- The user's index finger leads a desktop arm by this part; it also holds the servo of a thumb trigger.
- Datum: centre of the roll servo's horn face; x forward, z up.
- Horn: 16 mm disc, 5.2 mm hub 1.5 deep, four 1.6 mm pilots on a 12 mm circle, at 45° to upright; screws may enter 3 mm.
- Trigger servo: case 20 mm along x, 23 across, standing on end from z −9.5 to 24.5, centred at x 14.3. Its axis runs across at z 0. Within 10 mm of it both sides stay free; in front, a thumb lever that reaches 39 mm ahead of the axis and 9 mm above it must be able to rise 7°. When it has dropped 54°, its heel must meet a stop at x 4, z −10, on the +y side. Fix it by holes at x 6.3 and 22.3, z 22.5, both faces.
- Its plug sits at x 6.2, z 10, on the −y side, and must be reachable.
- Finger: 16 mm across, entering from the front at x 75, z 21.5.
- Load: 5 N at the opening.
- 300 a year, indoors.

Finger and servo both have to hang from one small horn. A 4 mm back plate bolts to it, with a spigot in the hub, and its lower edge stops the lever's heel. Above, a bar 28.6 mm wide and 13 mm high takes the servo's upper end from below, and a 9 mm radius joins bar and plate, but only in a strip 2.65 mm wide on the +y side, as seat and notch take the rest. Since the servo covers the horn screws, the handle goes on first.

From the bar the outline flares into a round mouth, 24.5 mm outside and 18.5 mm inside. The finger hole is 16 mm high or more only for its first 11 mm and flattens to 8 mm at its end, which stops the fingertip and leaves 3.9 mm to the servo seat.

A 13 mm high notch in the −y side of plate and radius lets a fingertip reach the plug. It weakens the plate: counting only the 13.4 mm of full thickness beside the screw heads, 5 N × 75 mm gives about 10 MPa. PLA carries that.

I print it on its side, so the strands run along the tube and round the corner into the plate, with support under the tube and in the bore and seat.

CAD program (CadQuery, mm):

```python
"""Handle. Turned half round about z against the brief: forward is -x, and the brief's -y side is +y."""

import cadquery as cq

SERVO_L = 34
SERVO_W = 20
SERVO_T = 23
SERVO_NOSE = 9.5
SERVO_TAIL = SERVO_L - SERVO_NOSE
SERVO_MID = SERVO_TAIL - SERVO_L / 2
SERVO_FACE = SERVO_T / 2
CASE_HOLES_L = 30
CASE_HOLES_W = 16
TAIL_HOLE = SERVO_MID + CASE_HOLES_L / 2
HORN_CIRCLE = 12
HORN_DEPTH = 3  # the most that a screw may enter the horn
HUB_D = 5.2
CLEAR_D = 2.4
BORE_D = 4.2
SHORT_L = 5
HORN_SCREW_L = 6
HORN_SEAT = SHORT_L - HORN_DEPTH
SEAT_PLAY = 0.15
LEAD_IN = 0.5
POCKET = SERVO_FACE + SEAT_PLAY
CHEEK_T = HORN_SCREW_L - HORN_DEPTH
HUB_PLAY = 0.2
HUB_SPIGOT_H = 1.2
HUB_LEAD_IN = 0.4
FLOOR_T = 4
SEAT_W, BAR_SEAT = SERVO_W + 4 * SEAT_PLAY, 1.1
TRIGGER_X = FLOOR_T + SEAT_W / 2
HANDLE_HALF, BAR_BOTTOM, BAR_TOP, BAR_L = 14.3, 16, 29, 26
HANDLE_L, MOUTH_Z, MOUTH_D, MOUTH_BORE, HANDLE_WALL = 75, 21.5, 24.5, 18.5, 2.5
BAR_Z = (BAR_TOP + BAR_BOTTOM) / 2
FLARE = [(0, 0), (0.5, 0.33), (1, 1)]
BACK_PLATE_DROP, GUSSET_R = 10, 9
FINGER_W, FINGER_Y, FINGER_R = 13, 7.5, 2


def hub_spigot(high):
    """Stands on z = 0 and centres a link in the hub of its horn."""
    return cq.Workplane("XY").circle((HUB_D - HUB_PLAY) / 2).extrude(high).faces(">Z").edges().chamfer(HUB_LEAD_IN)


def handle_section(run, swell):
    """The handle's outline at a share of the way from bar to mouth; swell: how far its sides have rounded, 0 to 1."""
    bar = cq.Vector(HANDLE_HALF, BAR_TOP - BAR_Z, 0)
    rim = bar.normalized() * (MOUTH_D / 2)
    y, z, _ = (bar + (rim - bar) * run).toTuple()
    crown_y, crown_z = y + swell * (MOUTH_D / 2 - rim.x), z + swell * (MOUTH_D / 2 - rim.y)
    centre = (-BAR_L - run * (HANDLE_L - BAR_L), 0, BAR_Z + run * (MOUTH_Z - BAR_Z))
    section = cq.Workplane("YZ", origin=centre).moveTo(y, -z)
    for s in (1, -1):
        for crown, end in (((s * crown_y, 0), (s * y, s * z)), ((0, s * crown_z), (-s * y, s * z))):
            if swell:
                section = section.threePointArc(crown, end)
            else:
                section = section.lineTo(*end)
    return section.wire().val()


# Back plate, gusset and the bar that holds the trigger servo
handle = (
    cq.Workplane("XZ")
    .polyline([
        (0, -BACK_PLATE_DROP),
        (0, BAR_TOP),
        (-BAR_L, BAR_TOP),
        (-BAR_L, BAR_BOTTOM),
        (-FLOOR_T, BAR_BOTTOM),
        (-FLOOR_T, -BACK_PLATE_DROP),
    ])
    .close()
    .extrude(HANDLE_HALF, both=True)
    .edges(cq.selectors.NearestToPointSelector((-FLOOR_T, 0, BAR_BOTTOM)))
    .fillet(GUSSET_R)
)

# On the +y side a notch through plate and gusset lays the trigger servo's plug open to a finger
notch = (
    cq.Workplane("XY", origin=(-FLOOR_T - GUSSET_R, FINGER_Y, BAR_BOTTOM - FINGER_W))
    .box(FLOOR_T + GUSSET_R, HANDLE_HALF, FINGER_W, centered=False)
    .edges("|X")
    .fillet(FINGER_R)
)
handle = handle.cut(notch).union(hub_spigot(HUB_SPIGOT_H).rotate((0, 0, 0), (0, 1, 0), 90))

# The bar flares into the round mouth, each corner running out on the rim
flare = cq.Solid.makeLoft([handle_section(run, swell) for run, swell in FLARE])
finger_hole = (
    cq.Workplane("YZ", origin=(-HANDLE_L, 0, MOUTH_Z))
    .circle(MOUTH_BORE / 2)
    .workplane(offset=HANDLE_L - BAR_L - HANDLE_WALL, origin=(0, 0, BAR_Z))  # end of the finger hole
    .ellipse(MOUTH_BORE / 2, BAR_TOP - BAR_Z - HANDLE_WALL)
    .loft(ruled=True)
)
handle = (
    handle.union(cq.Workplane(obj=flare))
    .cut(finger_hole)
    .faces("<X")
    .edges(cq.selectors.NearestToPointSelector((-HANDLE_L, 0, MOUTH_Z)))
    .chamfer(LEAD_IN)
)

# Seat of the trigger servo
seat = cq.Workplane(
    "XY", origin=(-TRIGGER_X, 0, SERVO_TAIL + 2 * SEAT_PLAY - SERVO_L)
).box(SEAT_W, 2 * POCKET, 2 * SERVO_L)
handle = handle.cut(seat)
for s in (-1, 1):
    cheek = cq.Plane(origin=(-TRIGGER_X, s * HANDLE_HALF, TAIL_HOLE), xDir=(1, 0, 0), normal=(0, s, 0))
    handle = (
        handle.copyWorkplane(cq.Workplane(cheek))
        .pushPoints([(-CASE_HOLES_W / 2, 0), (CASE_HOLES_W / 2, 0)])
        .cboreHole(CLEAR_D, BORE_D, HANDLE_HALF - POCKET - BAR_SEAT, CHEEK_T)
    )
floor = cq.Plane(origin=(-FLOOR_T, 0, 0), xDir=(0, 1, 0), normal=(-1, 0, 0))
handle = (
    handle.copyWorkplane(cq.Workplane(floor))
    .polarArray(HORN_CIRCLE / 2, 45, 360, 4)
    .cboreHole(CLEAR_D, BORE_D, FLOOR_T - HORN_SEAT, FLOOR_T + 1)
)

result = handle
```
